A conduit holder stands on a post on a robot's forearm, and a band has to fasten that post without drilling the tube.
- Tube: Ø75 aluminium, anodised. Both its ends are closed off, so the band goes on from the side.
- Post: 16 mm wide and 19 mm long along the tube. An M6 screw with a nut crosses it 10 mm above the tube.
- The post widens into a table 18.5 mm above the tube, and the band must stay below that.
- Load: 15 N sideways from the conduit, 44 mm above the tube.
- One of the bands also covers two 4 mm dowel holes under its middle, a quarter turn to either side of the post.
- The place along the tube must be adjustable.
- People work beside it, with splashes and 0 to 50 °C.
- 5,000 a year.

A strap that springs open over the tube and is drawn shut by the post's own screw needs no other fixing. It is half-hard 304 stainless, 0.76 mm thick: thin enough to open by hand, and in no need of paint that would crack. Parting the ears to the tube's 75 mm bends the steel to about 630 MPa. Half-hard strip yields at 760 MPa and springs back; soft 304 yields at about 210 MPa and would stay open.

Its 19 mm width matches the post and covers the dowel holes. The strip is laser cut with its two screw holes, the ears are bent to a 1.5 mm inside radius, and the rest is rolled to Ø74.7, slightly under the tube, so that it grips before the screw is tight.

The ears stand 17 mm apart for the 16 mm post. That last millimetre is what the screw closes. They end about 17 mm above the tube, below the post's table. People work beside them, and square corners and raw laser-cut edges this thin can cut a hand. So the ears' four corners have a 3 mm radius, and all edges, those of the screw holes too, are deburred and broken by 0.2 mm while the strip is still flat.

The conduit's 15 N acts 81.5 mm from the tube's axis, which is 1.2 N m, or 33 N at the tube's skin. With 100 N of pull in the strap and a friction of 0.15, the wrap holds about 90 N, and the strap sees only 7 MPa of plain pull. The ears see more: the edge of the screw's 10 mm head holds them 4.6 mm above the middle of the strap's thickness, so the 100 N bends them to about 250 MPa, a third of the half-hard steel's yield.

The model, in FreeCAD:

```python
"""Forearm band, as rolled. The origin lies on the tube's axis, z runs along the tube, and the post stands toward +x."""

import math

import FreeCAD as App
import Part
from FreeCAD import Vector

FOREARM_D = 75
BAND_WIDTH = 19
BAND = 0.76
EAR = 17
CLAMP_SCREW = 10
POST = 16
CLAMP_GAP = 1
BAND_SQUEEZE = 0.15
EAR_BEND = 1.5
EAR_CORNER = 3
METRIC = {2: (0.4, 1.6, 2.4, 3.8, 1.5, 4.4), 3: (0.5, 2.5, 3.4, 5.5, 2.5, 6.2), 4: (0.7, 3.3, 4.5, 7, 3, 8),
          5: (0.8, 4.2, 5.5, 8.5, 4, 9.5), 6: (1, 5, 6.6, 10, 5, 11), 8: (1.25, 6.8, 9, 13, 6, 15)}


def keyhole(radius, low, high, end, bend):
    """A disc with a slot-wide arm out to x = end, its two inner corners rounded by bend."""
    reach = radius + bend
    top = Vector(math.sqrt(reach**2 - (high + bend)**2), high + bend, 0)
    bottom = Vector(math.sqrt(reach**2 - (low - bend)**2), low - bend, 0)
    top_start = top * (radius / reach)
    bottom_end = bottom * (radius / reach)
    top_mid = top + (Vector(0, -1, 0) - top * (1 / reach)).normalize() * bend
    bottom_mid = bottom + (Vector(0, 1, 0) - bottom * (1 / reach)).normalize() * bend
    p1, p2 = Vector(top.x, high, 0), Vector(end, high, 0)
    p3, p4 = Vector(end, low, 0), Vector(bottom.x, low, 0)
    wire = Part.Wire([
        Part.Arc(top_start, top_mid, p1).toShape(),
        Part.LineSegment(p1, p2).toShape(),
        Part.LineSegment(p2, p3).toShape(),
        Part.LineSegment(p3, p4).toShape(),
        Part.Arc(p4, bottom_mid, bottom_end).toShape(),
        Part.Arc(bottom_end, Vector(-radius, 0, 0), top_start).toShape(),
    ])
    face = Part.Face(wire)
    face.translate(Vector(0, 0, -BAND_WIDTH / 2))
    return face.extrude(Vector(0, 0, BAND_WIDTH))


tube_d = FOREARM_D

r, near, far = tube_d / 2 - BAND_SQUEEZE, POST / 2, -POST / 2 - CLAMP_GAP
strap = keyhole(r + BAND, far - BAND, near + BAND, r + EAR, EAR_BEND)
inside = keyhole(r, far, near, r + EAR + 1, EAR_BEND + BAND)
part = strap.cut(inside)

corners = [e for e in part.Edges
           if abs(e.CenterOfMass.x - (r + EAR)) < 0.01 and abs(abs(e.CenterOfMass.z) - BAND_WIDTH / 2) < 0.01]
part = part.makeFillet(EAR_CORNER, corners)  # no square corners toward hands; the 0.2 mm break of all edges is left out

hole = Part.makeCylinder(METRIC[6][2] / 2, 2 * POST, Vector(tube_d / 2 + CLAMP_SCREW, -POST, 0), Vector(0, 1, 0))
result = part.cut(hole)
Part.show(result)
```
